In a box for four AAA cells side by side, this piece joins the plus end of one cell to the minus end of the next. Three go into every box, so we need 300,000 a year.

Heights are from the box's floor, and widths from the middle between the two cells:
- Cell axes: 5.45 mm to either side, 5.15 mm up.
- Ribs on both sides of the place: 20.5 mm apart at the floor, 20.6 mm at 6 mm up. The piece is pushed down between them, against the end wall, and must stay there by itself.
- Two ledges stand out 1.1 mm from the wall, 5.2 mm wide and 2.2 mm high, centred under the cells. A reversed cell must rest on them without touching, so the contact's face must lie at least 0.5 mm behind their fronts.
- A coil spring, 4.4 mm across, is soldered on at the minus end and presses with about 3 N.
- Current: up to 1.1 A. Inner depth of the box: 11 mm.

A flat plate is all this needs, so it is blanked from 0.5 mm spring steel strip in one pass and nickel plated. The nickel takes solder and keeps the contact faces from rusting.

The plate is 20.4 mm wide and slides between the ribs. A barb on each edge, 5.5 to 7 mm up, widens it to 20.9 mm and bites about 0.14 mm into each rib, so no glue or fold is needed. The lower corners are cut back to start it.

Two notches, 5.4 mm wide and 2.3 mm high, clear the ledges. They end below the spring's edge at 2.95 mm, so the spring has full support. At 0.5 mm thick, the face lies 0.6 mm behind the ledges' fronts, out of reach of a reversed cell.

The height of 9.5 mm leaves 7.2 by 0.5 mm of steel above the notches, ample for 1.1 A.

The part in FreeCAD (millimetres):

```python
"""Bridge contact."""

import math
import FreeCAD as App
import Part
from FreeCAD import Vector

FIT = 0.1  # between a notch and its ledge, at the sides and on top
CRUSH = 0.15
CELL_PITCH = 10.9
CONTACT_T, CONTACT_H = 0.5, 9.5
GUARD_W = 5.2
GUARD_H = 2.2


def outline(corners):
    """A closed wire of lines and arcs through corners (u, v, radius)."""
    points = [Vector(u, v, 0) for u, v, _ in corners]
    bends = []
    for i, b in enumerate(points):
        a, c = points[i - 1], points[(i + 1) % len(points)]
        radius = corners[i][2]
        if not radius:
            bends.append([b])
            continue
        into, out = (b - a).normalize(), (c - b).normalize()
        half = into.getAngle(out) / 2
        run = radius * math.tan(half)
        bends.append([b - into * run, b + (out - into).normalize() * (run * math.tan(half / 2)), b + out * run])
    edges = []
    for bend, following in zip(bends, bends[1:] + bends[:1]):
        if len(bend) == 3:
            edges.append(Part.Arc(*bend).toShape())
        edges.append(Part.LineSegment(bend[-1], following[0]).toShape())
    return Part.Wire(edges)


def both_sides(corners):
    return corners + [(-u, v, radius) for u, v, radius in reversed(corners) if u]


CONTACT_GAP = 0.55  # half a rib's thickness, near its top


def contact_corners(cells):
    """A contact in the flat, with a notch over each of the box's ledges, and a barb on each side that bites into its ribs."""
    x, notch, top = cells * CELL_PITCH / 2 - CONTACT_GAP, GUARD_W / 2 + FIT, GUARD_H + FIT
    middle = (cells - 1) * CELL_PITCH / 2
    inner = [(middle - notch, 0, 0), (middle - notch, top, 0.3)] if middle else []
    return both_sides(inner + [
        (middle + notch, top, 0.3),
        (middle + notch, 0, 0),
        (x - 0.7, 0, 0.3),
        (x - 0.15, 1.5, 0.3),
        (x - 0.15, 4, 0),
        (x + CRUSH - 0.04, 5.5, 0),
        (x + CRUSH - 0.04, 7, 0),
        (x - 0.15, 7.3, 0),
        (x - 0.15, CONTACT_H, 0.8),
    ])


cells = 2

plate = Part.Face(outline(contact_corners(cells))).extrude(Vector(0, 0, CONTACT_T))

result = plate
Part.show(result)
```
